A fixed ring gear is wanted for an 8:1 planetary stage with a 12-tooth sun, inside the aluminium housing of a robot joint built 1,500 times a year. The housing offers a smooth seat of 36.6 mm bore and 8 mm length, open at the front, with a shoulder at the rear. A 30 × 37 × 4 ball bearing lies directly against the front end, and its outer ring needs a stop there. Three planets, module 0.4 with 36 teeth, −0.3 shift and a 14.95 mm tip diameter, run 9.6 mm off the axis, with their teeth from 1.25 to 7.25 mm behind the front end. The ring must hold 8.2 N m and stay centred from −20 to 80 °C.

With a 12-tooth sun, 8:1 takes 84 teeth. At module 0.4 their roots lie on 34.4 mm, so only 1.1 mm of wall is left inside the seat: too thin for screws or keys. I press the ring in and split the work along its length. A plain pilot, 0.04 mm oversize, centres it. At 80 °C the aluminium opens about 0.025 mm more than the steel, so the pilot is still tight. A 3 mm band at the front has a straight knurl whose crests measure 0.1 mm more across than the seat, and it takes the torque, about 450 N at that radius. Pressing closes the thin ring slightly, so the tooth spaces are broached 0.02 mm wider. The material is 42CrMo4 tube, heat treated before turning and broaching. A 34.8 mm recess, 1 mm deep, keeps the front face against the bearing's outer ring only.

CAD program (build123d, mm):

```python
"""Input ring."""

from math import acos, cos, degrees, pi, radians, sin, tan
from typing import NamedTuple
from build123d import *

EDGE = 0.3  # lead-in and edge chamfer
KNURL_RISE = 0.25  # DIN 82 RAA 0.5: the crests' diameter over the blank's


class Gear(NamedTuple):
    module: float
    teeth: int
    shift: float
    tip_d: float
    thinning: float  # off each tooth


PRESSURE_ANGLE = 20
INPUT_THINNING = 0.02
INPUT_RING_CLOSURE = 0.02  # what pressing the ring in takes from each tooth space
INPUT_RING = Gear(0.4, 84, -0.3, 32.8, INPUT_THINNING + INPUT_RING_CLOSURE)
INPUT_RING_D, INPUT_RING_L, INPUT_RING_RECESS_D, INPUT_RING_RECESS = 36.6, 8, 34.8, 1
INPUT_RING_GRIP, INPUT_RING_BITE, INPUT_RING_KNURL_L = 0.04, 0.1, 3  # its plain pilot and its knurl's crests are so much larger than the seat


def polar(r, angle):
    return r * cos(radians(angle)), r * sin(radians(angle))


def spaced(count, first=0):
    return [first + k * 360 / count for k in range(count)]


def half_section(outside, inside):
    """The (radius, z) points round a turned shape, with its chamfers cut."""
    corners = outside + inside[::-1]
    points = []
    for k, (d, z, *chamfer_size) in enumerate(corners):
        here = Vector(d / 2, z)
        for d2, z2, *_ in (corners[k - 1], corners[(k + 1) % len(corners)]) if chamfer_size else ():
            points.append(tuple(here + (Vector(d2 / 2, z2) - here).normalized() * chamfer_size[0])[:2])
        if not chamfer_size:
            points.append((d / 2, z))
    return points


def section(outside, inside):
    with BuildSketch(Plane.XZ) as sketch:
        with BuildLine():
            Polyline(*half_section(outside, inside), close=True)
        make_face()
    return sketch.sketch


def root_d(gear, internal=False):
    return gear.module * (gear.teeth + 2 * gear.shift + (2.5 if internal else -2.5))


def tooth_form(gear, inner_d, outer_d, thinning, steps=4):
    """One involute flank as (radius, angle off the tooth's middle); root and crest are rounded beyond its ends."""
    alpha = radians(PRESSURE_ANGLE)
    base = gear.module * gear.teeth / 2 * cos(alpha)
    half = (pi / 2 + 2 * gear.shift * tan(alpha) - thinning / gear.module) / gear.teeth + tan(alpha) - alpha
    first, last = max(base, inner_d / 2 + 0.2 * gear.module), outer_d / 2 - 0.2 * gear.module
    radii = [first + (last - first) * (k / steps) ** 1.5 for k in range(steps + 1)]
    return [(r, degrees(half - tan(acos(base / r)) + acos(base / r))) for r in radii]


def toothed(gear, inner_d, outer_d, thinning):
    """A toothed outline with one tooth on +x."""
    flank = tooth_form(gear, inner_d, outer_d, thinning)
    (low, wide), (high, narrow), step = flank[0], flank[-1], 360 / gear.teeth
    with BuildSketch() as sketch:
        with BuildLine():
            for a in spaced(gear.teeth):
                Spline(*[polar(r, a - off) for r, off in flank])
                ThreePointArc(polar(high, a - narrow), polar(outer_d / 2, a), polar(high, a + narrow))
                Spline(*[polar(r, a + off) for r, off in flank[::-1]])
                ThreePointArc(polar(low, a + wide), polar(inner_d / 2, a + step / 2), polar(low, a + step - wide))
        make_face()
    return sketch.sketch


def inner_teeth(gear):
    """What the broach takes from a ring; the ring's bore forms the tips."""
    return gear, gear.tip_d - gear.module / 2, root_d(gear, internal=True), -gear.thinning


INPUT_RING_KNURL_D, INPUT_RING_PILOT_D = INPUT_RING_D + INPUT_RING_BITE - KNURL_RISE, INPUT_RING_D + INPUT_RING_GRIP
INPUT_RING_BLANK = (  # the front band, drawn as its blank, has a straight knurl; heat-treated steel without a nitrided case
    [(INPUT_RING_KNURL_D, 0), (INPUT_RING_KNURL_D, INPUT_RING_KNURL_L), (INPUT_RING_PILOT_D, INPUT_RING_KNURL_L + EDGE), (INPUT_RING_PILOT_D, INPUT_RING_L, EDGE)],
    [(INPUT_RING_RECESS_D, 0), (INPUT_RING_RECESS_D, INPUT_RING_RECESS), (INPUT_RING.tip_d, INPUT_RING_RECESS, EDGE), (INPUT_RING.tip_d, INPUT_RING_L)],
)

with BuildPart() as ring:
    revolve(section(*INPUT_RING_BLANK), axis=Axis.Z)
    extrude(toothed(*inner_teeth(INPUT_RING)), INPUT_RING_L, mode=Mode.SUBTRACT)

result = ring.part
```
